- Leads cement paste from a cartridge's outlet into a hose.
- Datum: the end face of the outlet, which has an 8 mm bore. An O-ring of 8 x 2.5 mm lies on it and needs 20 % squeeze.
- A hand-turned acetal union nut pulls the adapter up. It is 13.5 mm wide inside, and its shoulder faces the outlet from 4.5 mm away, round a 10.2 mm hole 3 mm long. The adapter must not turn with it, or the hose twists.
- Hose: polyurethane, 8 mm bore, 11 mm outside, held by a crimped ferrule 8 mm long.
- Pressure: 4.6 bar in use, 6.9 bar at the drive's limit.
- Wet, alkaline and gritty; washed daily.
- Two a year. Paste must find no ledge where it can set.

Wet cement and daily washing call for 316 stainless, and a round part with a through bore is plain lathe work.

The bore is 8 mm from end to end, the same as outlet and hose, so paste can set only in the small grooves at the O-ring and at the barb's tip. It leaves the barb thin: 0.7 mm at its neck and 0.35 mm at the tip.

A flange, 13.2 mm across and 2.5 mm thick, fills the space in the nut except for the 2 mm that squeezes the O-ring. At 6.9 bar the paste pushes back with 92 N on the seal's 13 mm circle, and the squeezed O-ring, at 70 Shore, adds about 50 N. On the 55 mm² of flange that bears on the acetal shoulder, these 142 N are 2.6 MPa, which acetal bears easily. The 10 mm shank is loose in the nut's hole, so the nut turns alone.

The barb is 16 mm long, with one 10 mm ridge that stretches the hose by a quarter. Behind it the 9.4 mm neck gives the ferrule a place to close the hose down. The flange's sealing face is cut in a second chucking.

The part in CadQuery (millimetres):

```python
"""Outlet adapter. A hose tail; the union nut presses its flange on the O-ring, and turns without it.

z = 0 is the flange's sealing face, 2 mm from the outlet's end face, and the barb points to +z.
"""

import cadquery as cq

ADAPTER_FLANGE, ADAPTER_FLANGE_T, ADAPTER_L = 13.2, 2.5, 8
BORE = 8
BARB_L, BARB_NECK, BARB_RIDGE, BARB_TIP, BARB_CONE = 16, 9.4, 10, 8.7, 6  # the hose's mouth is countersunk to 9, and goes on warm


def section(*points):
    """A half section (radius, z), to be revolved about z."""
    return cq.Workplane("XZ").polyline(points).close()


def barb(foot):
    """Outline of a hose barb from its foot to its tip, as (radius, z)."""
    ridge = foot + BARB_L - BARB_CONE
    return [(BARB_NECK / 2, foot), (BARB_NECK / 2, ridge - 1.5), (BARB_RIDGE / 2, ridge - 0.5), (BARB_RIDGE / 2, ridge), (BARB_TIP / 2, foot + BARB_L)]


flange, shank = ADAPTER_FLANGE / 2, BARB_RIDGE / 2
adapter = section(
    (BORE / 2, 0),
    (flange, 0),
    (flange, ADAPTER_FLANGE_T),
    (shank, ADAPTER_FLANGE_T),
    (shank, ADAPTER_L - 1),
    *barb(ADAPTER_L),
    (BORE / 2, ADAPTER_L + BARB_L),
).revolve(360, (0, 0, 0), (0, 1, 0))

result = adapter
```
